- Moving part of a surge cartridge's thermal disconnector. When solder melts, it lifts a bronze leaf off a live pad, insulates the pad and changes the window's colour.
- Datum: x along its travel, y out towards the front, z across. Inside the cartridge: x ±21, y 19.5 to 63.25, z ±7.15.
- It slides towards -x on two walls with tops at z -0.85, at y 24.4 to 25.4 and 60.6 to 61.6. From x 11 to 21 the second wall rises to z 7.15; its orange shows in the window after the trip.
- Ribs on the lid, down to z 0.55, guide it and keep it down: at y 29 to 30.2 except from x -2 to 13.2, where the leaf passes, at y 52 to 53.2, and at y 60.6 to 61.6 up to x 10.5. Another, over the spring, ends at z 4.75.
- Pad: x -10.8 to -5.8, y 39 to 47, top z -1. To be covered by at least 8 mm all round.
- Leaf: slopes up at 45 degrees from x -5.5, then runs on with its underside at z 0.8.
- A contact blade reaches up to y 24.2.
- Window: visible from x 13.3 to 16.7, behind the front wall.
- Spring: 4 mm across, 20 mm long as fitted, at y 56.9, 6 N falling to 2 N.
- 40,000 a year.

One moulding does all three jobs, so the window cannot disagree with the contact.

The shutter is a 1.2 mm plate, 25.8 mm long in a 42 mm room, which leaves 16 mm of travel with 0.1 mm at each end. After the trip it covers x -20.9 to 4.9, 10 mm past the pad both ways, and more than 13 mm in y. It rides 0.15 mm above the pad. A thicker plate would soon touch the leaf: the gap above it is 0.46 mm. Its front edge has a 0.8 mm chamfer on top, to climb under the leaf's slope.

The flag stands across the plate at y 61.8, 16.6 mm long and 1.2 mm thick. It fills the window when set and lies wholly below it, ending at x 1.5, when tripped.

A lug takes the spring, between cheeks 4.6 mm apart and 20 mm long that stop it from buckling. PA6 V0 insulates and resists the arc's flame. The mould parts at the shutter's underside.

The part in FreeCAD (millimetres):

```python
"""Surge flag. The green flag, and the shutter that wedges the leaf off its pad and then covers the pad by 10 all round."""

import math

import FreeCAD as App
import Part
from FreeCAD import Vector

DRAFT = 0.5
HALF = 8.95
SIDE = 1.8
WALL = 1.5
NOSE = 22.5
ROOM = HALF - SIDE
LUG_T = 2
SPRING_D = 4
TROUGH_W = 7
WINDOW_X = 15
BLADE_TOP = 24.2
BED = (25.4, 60.6)
DECK = -1
FLAG_Y, FLAG_T, FLAG_TRAVEL, SHUTTER_Z = 61.8, 1.2, 16, DECK + 0.15
TRIP_L = 20
TRIP_Y = 56.9
SHUTTER_TOP = SHUTTER_Z + FLAG_T
FLAG_LUG = NOSE - WALL - 0.1 - TRIP_L


def rect(x0, x1, y0, y1, z):
    return Part.makePolygon([
        Vector(x0, y0, z), Vector(x1, y0, z), Vector(x1, y1, z), Vector(x0, y1, z), Vector(x0, y0, z),
    ])


def plate(x0, x1, y0, y1):
    return Part.makeBox(x1 - x0, y1 - y0, FLAG_T, Vector(x0, y0, SHUTTER_Z))


def drafted(x0, x1, y0, y1, z, amount, taper=DRAFT):
    """A rectangle extruded so that it narrows away from its plane."""
    d = abs(amount) * math.tan(math.radians(taper))
    return Part.makeLoft([
        rect(x0, x1, y0, y1, z),
        rect(x0 + d, x1 - d, y0 + d, y1 - d, z + amount),
    ], True, True)


def spring_trough(floor, lug, length, height):
    """A slider's lug, with two cheeks that keep the spring on it."""
    back = lug - LUG_T
    top = floor.z + height
    block = drafted(floor.x + back, floor.x + lug + length,
                    floor.y - TROUGH_W / 2, floor.y + TROUGH_W / 2, top, -height, taper=-DRAFT)
    channel = drafted(floor.x + lug, floor.x + lug + 2 * length,
                      floor.y - 2.3, floor.y + 2.3, top, -height)
    return block.cut(channel)


end = NOSE - WALL - 0.1
shutter = plate(FLAG_TRAVEL - end, end, BLADE_TOP + 0.3, BED[1] - 0.2)
shutter = shutter.fuse(plate(FLAG_TRAVEL - end, WINDOW_X - 4.3, BED[0], FLAG_Y + FLAG_T / 2)).removeSplitter()
leading = [e for e in shutter.Edges
           if abs(e.CenterOfMass.x - (FLAG_TRAVEL - end)) < 1e-4 and abs(e.CenterOfMass.z - SHUTTER_TOP) < 1e-4]
shutter = shutter.makeChamfer(0.8, leading)

blades = [drafted(FLAG_LUG, WINDOW_X + 2.5, FLAG_Y, FLAG_Y + FLAG_T, SHUTTER_Z, s * (ROOM - 0.15) - SHUTTER_Z)
          for s in (1, -1)]
trough = spring_trough(Vector(0, TRIP_Y, SHUTTER_TOP), FLAG_LUG, TRIP_L - 0.05, SPRING_D + 0.2)

result = shutter.multiFuse(blades + [trough]).removeSplitter()
Part.show(result)
```
